We need the front end of the ram, where it takes hold of the gate leaf. The leaf's bracket is a 6 mm horizontal plate with an upright 10 mm pin. The plate swings about 110° round the pin and needs 18 mm clear from the pin's centre towards the ram.

On the ram's side there is a plug with an M16 × 1.5 thread, 20 mm deep. The pin's centre belongs 44 mm in front of the plug's face, and an 8 mm locknut goes between.

Load is 2,500 N, push and pull. The part is in full weather from -20 to +50 °C, and people brush past it, so no sharp corners. Yearly need: 4,000.

A fork puts the pin in double shear and holds the plate on both sides. Nearly all of it is round, so it is turned from free-cutting steel, shank and ball end included; slot and pin hole follow, with their bevels, in one milling set-up.

The 28 mm shank fills the 8 mm locknut and 20 mm of plug. The body is 27 mm across and ends in a half ball round the pin, which leaves no corner at the tip to catch on. Left plain, the outer edges of the slot and of the pin hole would be sharp, at roughly 70 to 90°, which the brief rules out: 45° bevels break them by at least 0.5 mm all round. The slot is 6.6 mm wide and runs 20 mm behind the pin, clear of the swinging plate. The hole is 10.2 mm.

The weakest section is the 13.75 mm thread relief: 2,500 N / 148 mm² = 17 MPa. Each jaw is about 10 mm thick, of which the bevel leaves 8.5 mm to the pin, so the pin presses with 15 MPa.

This steel rusts, so it gets a thick zinc plate. The thread is cut to class 6e to leave room for it.

CAD program (build123d, mm):

```python
"""Front fork. A clevis for one pivot pin. It stands in the weather under a thick zinc plate, for which its thread is cut to class 6e.

Z runs forward from the shoulder that meets the locknut, 8 mm in front of the plug's face; Y is upright.
PIVOTS, ROD_END and FORK_SLOT_X count along the ram from its rear pivot.
"""

from build123d import *

PIVOTS = 853
BRACKET_SLOT = 6.6  # for 6 mm bracket plate
ROD_END = 807
PLUG_FLANGE_T = 2
FORK_D, FORK_SLOT_X, FORK_THREAD, FORK_PITCH, FORK_SHANK, FORK_NUT_T, FRONT_HOLE = 27, 833, 16, 1.5, 28, 8, 10.2  # for a 10 mm pin
RELIEF_W = 2
EDGE = 0.5
FORK_X = ROD_END + PLUG_FLANGE_T + FORK_NUT_T
BASE = (Align.CENTER, Align.CENTER, Align.MIN)


def turned(outline):
    """The solid of revolution about Z with this outline of (diameter, z) corners."""
    with BuildPart() as part:
        with BuildSketch(Plane.XZ):
            Polygon(*[(d / 2, z) for d, z in outline], align=None)
        revolve(axis=Axis.Z)
    return part.part


def land(d, z0, z1, start=EDGE, end=EDGE):
    """Corners of one diameter from z0 to z1, with a chamfer at either end; a bore's chamfers are negative."""
    return [(d - 2 * start, z0)] * bool(start) + [(d, z0 + abs(start)), (d, z1 - abs(end))] + [(d - 2 * end, z1)] * bool(end)


def ring(outside, bore, length, edge=0):
    return turned(land(outside, 0, length, edge, edge) + land(bore, 0, length, -edge, -edge)[::-1])


def relief(d, z, width=RELIEF_W):
    """The groove, d across, in which a thread runs out."""
    return Pos(0, 0, z) * ring(d + 6, d, width)


def bevel_start(width):
    """How far out from the centre a 45 degree bevel starts that breaks the edges of an opening this wide by EDGE or more."""
    return (FORK_D ** 2 - (width + 2 * EDGE) ** 2) ** 0.5 / 2 - EDGE


def slot_mouth():
    """The bevel on the slot's outer edges: across the ends of its floor, up both sides and over the ball."""
    start, half = bevel_start(BRACKET_SLOT), BRACKET_SLOT / 2
    with BuildPart() as mouth:
        with BuildSketch(Plane.XY.offset(FORK_EYE)) as section:
            Polygon((start - 1, 1 - half), (start + 2, -half - 2), (start + 2, half + 2), (start - 1, half - 1), align=None)
        extrude(amount=-FORK_EYE)
        split(bisect_by=Plane((start, 0, FORK_SLOT_X - FORK_X), z_dir=(1, 0, 1)))
        mirror(about=Plane.YZ)
        revolve(section.sketch, axis=Axis((0, 0, FORK_EYE), (0, -1, 0)), revolution_arc=180)
    return mouth.part


def pin_hole():
    """The hole for the pivot pin, with a bevel at both mouths."""
    end = bevel_start(FRONT_HOLE) + 3
    return turned([(0, -end)] + land(FRONT_HOLE, -end, end, -3, -3) + [(0, end)])


FORK_EYE = PIVOTS - FORK_X
FORK_RELIEF = (FORK_THREAD - 1.5 * FORK_PITCH, -2 * FORK_PITCH, 2 * FORK_PITCH)
FORK_OUTLINE = land(FORK_THREAD, -FORK_SHANK, 0, 1.2, 0) + land(FORK_D, 0, FORK_EYE, 1, 0)

with BuildPart() as fork:
    with BuildSketch(Plane.XZ):
        with BuildLine():
            side = Polyline((0, FORK_EYE + FORK_D / 2), (0, -FORK_SHANK), *[(d / 2, z) for d, z in FORK_OUTLINE])
            TangentArc(side @ 1, side @ 0, tangent=(0, 1))
        make_face()
    revolve(axis=Axis.Z)
    add(relief(*FORK_RELIEF), mode=Mode.SUBTRACT)
    with Locations((0, 0, FORK_SLOT_X - FORK_X)):
        Box(2 * FORK_D, BRACKET_SLOT, 2 * FORK_D, align=BASE, mode=Mode.SUBTRACT)
    add(slot_mouth(), mode=Mode.SUBTRACT)
    add(Pos(0, 0, FORK_EYE) * Rot(90, 0, 0) * pin_hole(), mode=Mode.SUBTRACT)

result = fork.part
```
